- Holds the post of a padlock's bar in the body, and closes the joint for good: nobody outside may unscrew it or drive it out.
- It passes straight through, front to back: a 1.5 mm patch, the 29 mm body with the post's tenon inside, and another 1.5 mm patch. All holes are 4.2 mm and in line.
- The patches are 15.5 mm square with saw teeth 0.9 mm deep, which should stay visible.
- The front end is the body's main ornament. Both ends can be reached during assembly.
- Either end may stand up to 5 mm out from its patch.
- Load: 1 kN pulling the post out of the body, across the pin on both sides of the tenon.
- Oiled, sheltered ironwork. 60 a year.

A rivet needs no thread and can't be unscrewed. Mild steel is soft enough to set cold, and strong enough: the 4 mm shank shears in two planes, 1,000 / (2 × 12.6) = 40 MPa.

The grip is 29 + 2 × 1.5 = 32 mm. The front head is turned as a 7 mm dome, 1.6 mm high, on a flange 1 mm thick. Four petals are then milled in the flange, with rounded nicks between them. They lie on the diagonals and reach 5.35 mm toward the patch's sides, so the saw teeth stay clear.

The tail is upset at the back into a plain dome, 6.5 mm across and 2 mm high. The dome itself takes about 3 mm of shank, but the shank also swells into the 4.2 mm holes, which can take up to 32 × (4.2² − 4²) / 4² = 3.3 mm more. So the blank's shank starts about 6 mm longer than the grip, 38 mm in all, and is shortened after a trial if the dome overfills. The fancy head never meets the hammer; it only rests in a hollow support.

The part in FreeCAD (millimetres):

```python
"""Cross rivet."""

import math

import FreeCAD as App
import Part
from FreeCAD import Vector

BODY_W = 29
SHEET = 1.5
RIVET_D = 4
TAIL_D = 6.5
TAIL_H = 2
BOSS_D, BOSS_H = 7, 1.6  # the rivet's head: a knob on a flange of four petals
PETAL_AT, PETAL_R, PETAL_NICK_R, PETAL_T = 3.6, 2.8, 1.1, 1


def dome_radius(d, h):
    return (d * d / 4 + h * h) / (2 * h)


def dome(d, h, base, axis):
    r = dome_radius(d, h)
    rim_angle = math.degrees(math.asin((r - h) / r))
    return Part.makeSphere(r, base + axis * (h - r), axis, rim_angle, 90, 360)


def petals():
    at = PETAL_AT / math.sqrt(2)
    nick = at + math.sqrt(PETAL_R**2 - at**2)  # where neighbouring petals meet
    tip = (PETAL_AT + PETAL_R) / math.sqrt(2)
    outline = Part.Wire([
        Part.Arc(Vector(nick, 0, 0), Vector(tip, tip, 0), Vector(0, nick, 0)).toShape(),
        Part.Arc(Vector(0, nick, 0), Vector(-tip, tip, 0), Vector(-nick, 0, 0)).toShape(),
        Part.Arc(Vector(-nick, 0, 0), Vector(-tip, -tip, 0), Vector(0, -nick, 0)).toShape(),
        Part.Arc(Vector(0, -nick, 0), Vector(tip, -tip, 0), Vector(nick, 0, 0)).toShape(),
    ])
    flange = Part.Face(outline).extrude(Vector(0, 0, PETAL_T))
    nicks = [e for e in flange.Edges if isinstance(e.Curve, Part.Line)]
    return flange.makeFillet(PETAL_NICK_R, nicks)


# as set; the upset head at the back
grip = BODY_W + 2 * SHEET
shank = Part.makeCylinder(RIVET_D / 2, grip, Vector(0, 0, -grip))
boss = dome(BOSS_D, BOSS_H, Vector(0, 0, PETAL_T), Vector(0, 0, 1))
tail = dome(TAIL_D, TAIL_H, Vector(0, 0, -grip), Vector(0, 0, -1))
rivet = petals().multiFuse([shank, boss, tail]).removeSplitter()

result = rivet
Part.show(result)
```
